Design the piece that turns a piston's vertical stroke into jaw travel, both ways. Datum: its lower tip, z = 0, on the rod's axis, jaws shut.

Each jaw has a T-slot leaning 47° outwards as it rises, 33.6 wide and 8.08 thick. Two hooks, 6.9 thick and 18.1 apart, close its inner side; their working faces cross z = 0 at x = ±28. The slot's corners at the hooks' roots have a 1.5 radius. The jaw channel is 44.6 wide, from a sheet cover at z = -28.5 up to its ceiling at z = 14.5. Above it are a 30.3 passage with a 1.2 chamfer at its mouth, an O-ring, and a 30 mm bush from z = 21.3 to 31.3.

The piston sits at z = 59.5, with a 20 x 9 hub pointing down and an M12 screw that reaches 25.2 below that face. The hub carries an O-ring and has a 1 radius at its root.

It moves 28 down and back, greased, pushed with 9.3 kN and pulled with 8.7 kN. One jaw may briefly take it all. Yearly need: 600.

Sliding under load needs a hard skin, and a rod that may see all the force on one side needs a tough core. 16MnCr5 gives both. It is milled soft from flat bar, case-hardened, then ground on the rod and both faces of each slide.

The head is 14 high, so it stays 0.5 under the ceiling, and 96 long. Each end is a slide 8 thick and 33 wide on a 15.5 web. Its outer face pushes the jaw; its inner face pulls the hooks, on a strip 5.95 wide each side. Bevels of 1.5 lead the slides in and clear the radii in the jaws.

The rod is 29.96 in diameter and rises from the head in a 2 mm radius, which the passage's chamfer clears. Its end has a seat 20 wide and 9.5 deep for the hub, and an M12 thread kept soft during hardening. A 30° taper leads the rod through its O-ring.

CAD program (OpenSCAD, mm):

```openscad
/*
Wedge hook. Its lower tip is z = 0.

FACE_Z, SHEET_Z, CHANNEL_Z, BORE_FLOOR_Z, BOSS_Z, PISTON_Z and WEDGE_Z count from the jaws' underside, 31.5 below the tip.
*/

$fn = 96;
eps = 0.01;

M12 = [12, 1.75, 10.2];
DRILL_POINT = 140;
SEAL_LEAD = 0.6;  // the taper that an O-ring rides up
SEAL_LEAD_ANGLE = 30;
SEAL_LEAD_SLOPE = tan(SEAL_LEAD_ANGLE);
FACE_Z = 2;  // outer face of the sheet cover
STROKE = 28;  // of the piston
SLANT = 47;  // of the wedge's slides, from the piston's axis
RATIO = tan(SLANT);
END_GAP = 0.5;  // of piston and wedge, at each end of the stroke
BORE_FLOOR_Z = 50;
BOSS_Z = 63;
ROD_BORE = 30;
ROD_PLAY = 0.04;
ROD_D = ROD_BORE - ROD_PLAY;
CHANNEL_Z = 46;
JAW_ROOT_R = 1.5;
SHEET_THICK = 1;
SHEET_Z = FACE_Z + SHEET_THICK;
WEDGE_LENGTH = 96;
WEDGE_WIDTH = 33;
WEB = 15.5;
WEDGE_Z = SHEET_Z + END_GAP + STROKE;
WEDGE_HEAD = CHANNEL_Z - END_GAP - WEDGE_Z;
HOOK_GROOVE = 8;
SLIDE_THICK = 8;
GROOVE_R = 1;
ROD_ROOT_R = 2;
SLIDE_LEAD_IN = JAW_ROOT_R;  // the slide's face ends clear of the radius at the hook's root, where the grinding runs out
HOOK_X = 28;  // where the slide's hook face meets the tip
SLIDE_X = HOOK_X + SLIDE_THICK / cos(SLANT);
ROD_THREAD = 28;
ROD_DRILL = 33;
PISTON_Z = BORE_FLOOR_Z + END_GAP + STROKE;
HOLLOW_DEPTH = BOSS_Z + STROKE - PISTON_Z;
HUB_ROOT_R = 1;
HUB_D = 20;
HUB_LENGTH = 9;
HUB_SEAT = HUB_LENGTH + END_GAP;
HUB_SEAT_R = 0.5;
ROD_TOP = PISTON_Z + HOLLOW_DEPTH - WEDGE_Z;

// Points of an arc about c, from angle a to angle b
function arc(c, r, a, b, n = 24) =
    [for (i = [0:n]) let (t = a + (b - a) * i / n) c + r * [cos(t), sin(t)]];

// Extrudes an (x, z) profile to both sides of y = 0
module across(width) {
    rotate([90, 0, 0])
        linear_extrude(height = width, center = true)
            children();
}

// The wedge's head, in (x, z)
module wedge_outline() {
    end = WEDGE_LENGTH / 2;
    z = (end - SLIDE_X) / RATIO;
    polygon([
        [SLIDE_X, 0], [end, z], [end, WEDGE_HEAD],
        [-end, WEDGE_HEAD], [-end, z], [-SLIDE_X, 0]
    ]);
}

// The flank of one slide, in (x, z)
module slide_outline() {
    end = WEDGE_LENGTH / 2;
    polygon([
        [HOOK_X, 0], [SLIDE_X, 0], [end, (end - SLIDE_X) / RATIO],
        [end, WEDGE_HEAD], [HOOK_X + WEDGE_HEAD * RATIO, WEDGE_HEAD]
    ]);
}

// Rod with the radius at its root and the taper that the seal rides up
module rod() {
    r = ROD_D / 2;
    rotate_extrude()
        polygon(concat(
            [[0, WEDGE_HEAD - 1], [r + ROD_ROOT_R, WEDGE_HEAD - 1]],
            arc([r + ROD_ROOT_R, WEDGE_HEAD + ROD_ROOT_R], ROD_ROOT_R, 270, 180),
            [
                [r, ROD_TOP - SEAL_LEAD / SEAL_LEAD_SLOPE],
                [r - SEAL_LEAD, ROD_TOP],
                [0, ROD_TOP]
            ]
        ));
}

// Slanted groove for a jaw's hook, with radii along the web
module groove() {
    translate([HOOK_X, 0, 0])
        rotate([0, SLANT, 0])
            linear_extrude(height = WEDGE_LENGTH, center = true)
                offset(r = GROOVE_R) offset(delta = -GROOVE_R)
                    translate([-HOOK_GROOVE, WEB / 2])
                        square([HOOK_GROOVE, WEDGE_WIDTH]);
}

// Cutter for the bevels round one flank of a slide
module slide_bevel() {
    difference() {
        translate([0, WEDGE_WIDTH / 2 - SLIDE_LEAD_IN + eps, 0])
            across(2 * SLIDE_LEAD_IN)
                offset(delta = 1) slide_outline();
        hull() {
            across(WEDGE_WIDTH - 2 * (SLIDE_LEAD_IN + eps))
                offset(delta = eps) slide_outline();
            across(WEDGE_WIDTH + 4 * eps)
                offset(delta = -SLIDE_LEAD_IN - 2 * eps) slide_outline();
        }
    }
}

// Tapped hole under the hub's seat, down from z = 0
module hub_hole() {
    r = HUB_D / 2;
    tip = M12[2] / 2 / tan(DRILL_POINT / 2);
    rotate_extrude()
        polygon(concat(
            [
                [0, eps], [r + HUB_ROOT_R, eps], [r + HUB_ROOT_R, 0],
                [r, -HUB_ROOT_R / SEAL_LEAD_SLOPE]
            ],
            arc([r - HUB_SEAT_R, -HUB_SEAT + HUB_SEAT_R], HUB_SEAT_R, 0, -90),
            [
                [M12[0] / 2, -HUB_SEAT], [M12[0] / 2, -ROD_THREAD],
                [M12[2] / 2, -ROD_THREAD], [M12[2] / 2, -ROD_DRILL],
                [0, -ROD_DRILL - tip]
            ]
        ));
}

difference() {
    // Head and rod; the radius between them runs out on the flanks
    intersection() {
        union() {
            across(2 * WEDGE_WIDTH) wedge_outline();
            rod();
        }
        cube([2 * WEDGE_LENGTH, WEDGE_WIDTH, 3 * ROD_TOP], center = true);
    }

    for (i = [0, 1], j = [0, 1])
        mirror([i, 0, 0]) mirror([0, j, 0]) {
            // Four slanted grooves for the jaws' hooks leave a slide on a web at each end
            groove();

            // Bevels round the slides' flanks lead them into the jaws and clear the radii there
            slide_bevel();
        }

    // Seat for the piston's hub, and the taper that its seal rides up
    translate([0, 0, ROD_TOP]) hub_hole();
}
```
